In a robot arm's second link, a belt runs round a pulley that must not turn: it is locked to a hollow post, and so steers the wrist.

Measured from the top of the bearing's inner ring on that post (z = 0):

- Post: 17 mm with two flats 14.5 mm apart, up to z = 7. An M14 x 1 thread begins at z = 9.
- The round nut is 20 mm across and 3 mm thick. Tightening it must also clamp the bearing's inner ring, 17 by 19.9 mm, and touch nothing else of the bearing.
- Belt: AT3, 8 mm wide, from z = 3.5 to 11.5; 28 teeth, without backlash.
- The link turns round the pulley's foot with a 31 mm opening up to z = 2.
- Torque from the belt: about 2 N m, reversing.
- No abrasion may reach the wafers. Needed: 200 a year.

The shape is round apart from teeth and flats, so I turn it from 6061, mill those two, and hard anodise it against wear from the belt.

A 19.6 mm foot stands on the bearing's inner ring only. Above it a 1 mm flange, 30.3 mm across, keeps the belt from running down; it is smaller than the link's 31 mm opening, so it cannot rub on its edge. The teeth are 9 mm high for the 8 mm belt, and both flanks of each gap bear.

The nut sits in a recess 21 mm wide and 3 mm deep, level with the top of the teeth, so it adds no height. Nut, pulley and inner ring form one clamped stack.

The flatted bore is 9 mm long, and the post's flats fill 7 mm of it. At 2 N m each flat takes about 340 N on half its width, some 11 N/mm² on average, which reversing load will not hammer loose.

CAD program (CadQuery, mm):

```python
"""Post pulley. The nut in its recess clamps it, with the bearings' inner rings, on the elbow post. Here z = 0 is the second link's underside, 4.5 below the top of the bearing's inner ring"""

import math
import cadquery as cq

LINK = 182.9
FOLD = -2.6
TUBE_D = 17
INNER_H = 32
LINK_GAP = 2.5
OUTER_Z = INNER_H + LINK_GAP  # above the inner link's underside
HUB_TOP = 39
FLATS = 14.5
NUT_D = 20
NUT_H = 3


class Belt:
    def __init__(self, pitch, pitch_line, back, tooth, gap_r):
        self.pitch = pitch
        self.pitch_line = pitch_line
        self.back = back
        self.tooth = tooth  # half its outline, along the belt and outward from the pitch line
        self.gap_r = gap_r


OUTER_BELT = Belt(3, 0.2, 0.6, [(0.5, -1.3), (0.87, -1.04), (1.265, -0.2)], 1.02)  # AT3
POST_TEETH = 28
WRIST_TEETH = 56
OUTER_BELT_TEETH = 167
OUTER_TEETH_Z = 7.5
OUTER_FACE = 9
IDLER_D = 26
OUTER_IDLER_X = 104


def polar(r, angle):
    return r * math.cos(math.radians(angle)), r * math.sin(math.radians(angle))


def pitch_r(teeth, belt):
    return teeth * belt.pitch / math.tau


def belt_path(wheels):
    """A belt anticlockwise round wheels (x, y, pitch radius; negative for an idler on its back): for each wheel, where the belt arrives, how far it wraps, and the run that follows."""
    runs = []
    for (x0, y0, r0), (x1, y1, r1) in zip(wheels, wheels[1:] + wheels[:1]):
        far = math.hypot(x1 - x0, y1 - y0)
        runs.append((math.atan2(y1 - y0, x1 - x0) - math.asin((r1 - r0) / far) - math.pi / 2, math.sqrt(far**2 - (r1 - r0) ** 2)))
    return [(before[0], math.copysign((math.copysign(1, w[2]) * (after[0] - before[0])) % math.tau, w[2]), after[1]) for w, before, after in zip(wheels, runs[-1:] + runs, runs)]


def tensioned(belt, teeth, first, second, idler_x, idler_d):
    """A link's two pulleys, by their teeth, and the idler pushed in until it takes up the belt's slack."""
    r0, r1 = pitch_r(first, belt), pitch_r(second, belt)
    near, far = 0, -(r0 + r1 + idler_d) / 2
    for _ in range(30):
        wheels = [(0, 0, r0), (idler_x, (near + far) / 2, -idler_d / 2 - belt.back), (LINK, 0, r1)]
        path = belt_path(wheels)
        too_long = abs(path[1][1]) < math.pi and sum(w[2] * wrap + run for w, (_, wrap, run) in zip(wheels, path)) > teeth * belt.pitch
        near, far = (wheels[1][1], far) if too_long else (near, wheels[1][1])
    return wheels


def groove_at(wheels, k, belt):
    """The angle on wheel k at which a tooth of the belt lies."""
    path = belt_path(wheels)
    before = sum(w[2] * wrap + run for w, (_, wrap, run) in zip(wheels[:k], path))
    return math.degrees(path[k][0] + (-before % belt.pitch) / wheels[k][2])


def tip_d(teeth, belt):
    return 2 * (pitch_r(teeth, belt) - belt.pitch_line)


def grooves(teeth, belt, z, start, height):
    """A pulley's zero-backlash gaps, from height z: both flanks of the belt's tooth bear, and the round bottom clears its tip."""
    r = pitch_r(teeth, belt)
    deep, root = [cq.Vector(*polar(r + h, math.degrees(u / r))) for u, h in belt.tooth[1:]]
    flank = (root - deep).normalized()
    mouth, apex = root + flank * (belt.pitch / 10), deep - flank * (deep.y / flank.y)
    outline = [(mouth.x, mouth.y), (apex.x, 0), (mouth.x, -mouth.y), (mouth.x, mouth.y)]
    section = cq.Sketch().polygon(outline).vertices("<X").fillet(belt.gap_r).reset()
    gap = cq.Workplane("XY", origin=(0, 0, z)).placeSketch(section).extrude(height).val()
    return cq.Workplane("XY").polarArray(0, start, 360, teeth).eachpoint(lambda loc: gap.moved(loc))


OUTER_WHEELS = tensioned(OUTER_BELT, OUTER_BELT_TEETH, POST_TEETH, WRIST_TEETH, OUTER_IDLER_X, IDLER_D)
ELBOW_ANGLE = 180 - 2 * FOLD
POST_GROOVE = groove_at(OUTER_WHEELS, 0, OUTER_BELT) + ELBOW_ANGLE
ELBOW_NUT_Z = OUTER_Z + OUTER_TEETH_Z + OUTER_FACE - NUT_H


def flatted_hole(z, height):
    """A hole for a post with two flats."""
    plane = cq.Workplane("XY", origin=(0, 0, z))
    flats = plane.rect(2 * TUBE_D, FLATS + 0.06).extrude(height)
    return plane.circle(TUBE_D / 2 + 0.03).extrude(height).intersect(flats)


z0, z1, seat, d = HUB_TOP - OUTER_Z, OUTER_TEETH_Z + OUTER_FACE, ELBOW_NUT_Z - OUTER_Z, tip_d(POST_TEETH, OUTER_BELT)
hub_r, flange_r, tip_r = 19.6 / 2, d / 2 + 2, d / 2
bore_r, recess_r = 14 / 2, (NUT_D + 1) / 2
flange_z = OUTER_TEETH_Z - 1
edge = 0.3  # chamfer on the outside corners

half_section = [
    # hub
    (hub_r - edge, z0),
    (hub_r, z0 + edge),
    (hub_r, flange_z),
    # flange
    (flange_r - edge, flange_z),
    (flange_r, flange_z + edge),
    (flange_r, OUTER_TEETH_Z - edge),
    (flange_r - edge, OUTER_TEETH_Z),
    # teeth
    (tip_r, OUTER_TEETH_Z),
    (tip_r, z1 - edge),
    (tip_r - edge, z1),
    # nut recess
    (recess_r + edge, z1),
    (recess_r, z1 - edge),
    (recess_r, seat),
    # bore
    (bore_r + edge, seat),
    (bore_r, seat - edge),
    (bore_r, z0 + edge),
    (bore_r + edge, z0),
]

pulley = (
    cq.Workplane("XZ")
    .polyline(half_section)
    .close()
    .revolve(360, (0, 0, 0), (0, 1, 0))
    .cut(grooves(POST_TEETH, OUTER_BELT, OUTER_TEETH_Z, POST_GROOVE, OUTER_FACE))
    .cut(flatted_hole(z0, z1 - z0))
)

result = pulley
```
